- Product: a spraying drone. Inside its body a circuit board lies under a service hatch, and six posts carry the hatch above the board.
- Height: 38 mm from the board's top to the hatch plate's underside.
- Below: an M3 screw stands up 5.5 mm through the board on the post's axis. The post also clamps the board down.
- Above: an M3 × 10 screw comes down through the 2.5 mm hatch plate.
- Room: the board's edge is 8 mm from the post's axis.
- Load: the hatch with about 0.2 kg of electronics, shaken by the rotors.
- Use: the hatch is opened at service, and the post must not turn with its screw.
- Number: 1,800 a year.

The post is a spacer with a thread at each end, and it must be held while either screw is turned. Hexagon bar gives a grip for a spanner with no further work, so I saw 7 mm bar of 6061-T6, face both ends to 38 mm and tap them. At 8.1 mm over its corners it stays well inside the board's edge.

The spanner serves only while the hatch is off, to tighten the post on the lower screw. With the hatch on, no spanner reaches the post, and the lower joint alone must keep it from turning with the hatch screw. So the lower thread is set with medium-strength thread-locker and the upper one with low-strength, and the hatch screw gives first.

The upper screw reaches 7.5 mm into the post and the lower one 5.5 mm. Both threads are M3 and 9 mm deep, so neither screw bottoms before it clamps, and the post can go in either way up. The middle stays solid. The load is a few newtons, so strength does not set the size; the thread and the spanner do.

CAD program (FreeCAD, mm):

```python
"""Hatch post."""

import math
import FreeCAD as App
import Part
from FreeCAD import Vector

PITCH = {3: 0.5, 4: 0.7, 5: 0.8, 6: 1.0, 8: 1.25}
FRAME_H = 23                    # half the height between the plates
POST_D = 7
POST_THREAD = 9
BOARD_T = 2
BOARD_LIFT = 6
BOARD_Z = -FRAME_H + BOARD_LIFT
POST_L = FRAME_H - BOARD_Z - BOARD_T


def sin(angle):
    return math.sin(math.radians(angle))


def cos(angle):
    return math.cos(math.radians(angle))


def tan(angle):
    return math.tan(math.radians(angle))


def polar(radius, angle):
    return Vector(radius * cos(angle), radius * sin(angle), 0)


def tapped(shape, point, direction, d, depth):
    """A blind thread that goes in from point along direction, with the tap drill's run-out and point."""
    core, end = (d - PITCH[d]) / 2, depth + 3 * PITCH[d]
    thread = Part.makeCylinder(d / 2, depth, point, direction)
    run_out = Part.makeCylinder(core, end - depth, point + direction * depth, direction)
    tip = Part.makeCone(core, 0, core / tan(70), point + direction * end, direction)
    return shape.cut(thread.multiFuse([run_out, tip]))


def hexagon(flats):
    points = [polar(flats / 2 / cos(30), 60 * k) for k in range(6)]
    return Part.Face(Part.makePolygon(points + points[:1]))


post = hexagon(POST_D).extrude(Vector(0, 0, POST_L))
post = tapped(post, Vector(0, 0, POST_L), Vector(0, 0, -1), 3, POST_THREAD)
post = tapped(post, Vector(0, 0, 0), Vector(0, 0, 1), 3, POST_THREAD)

result = post.removeSplitter()
Part.show(result)
```
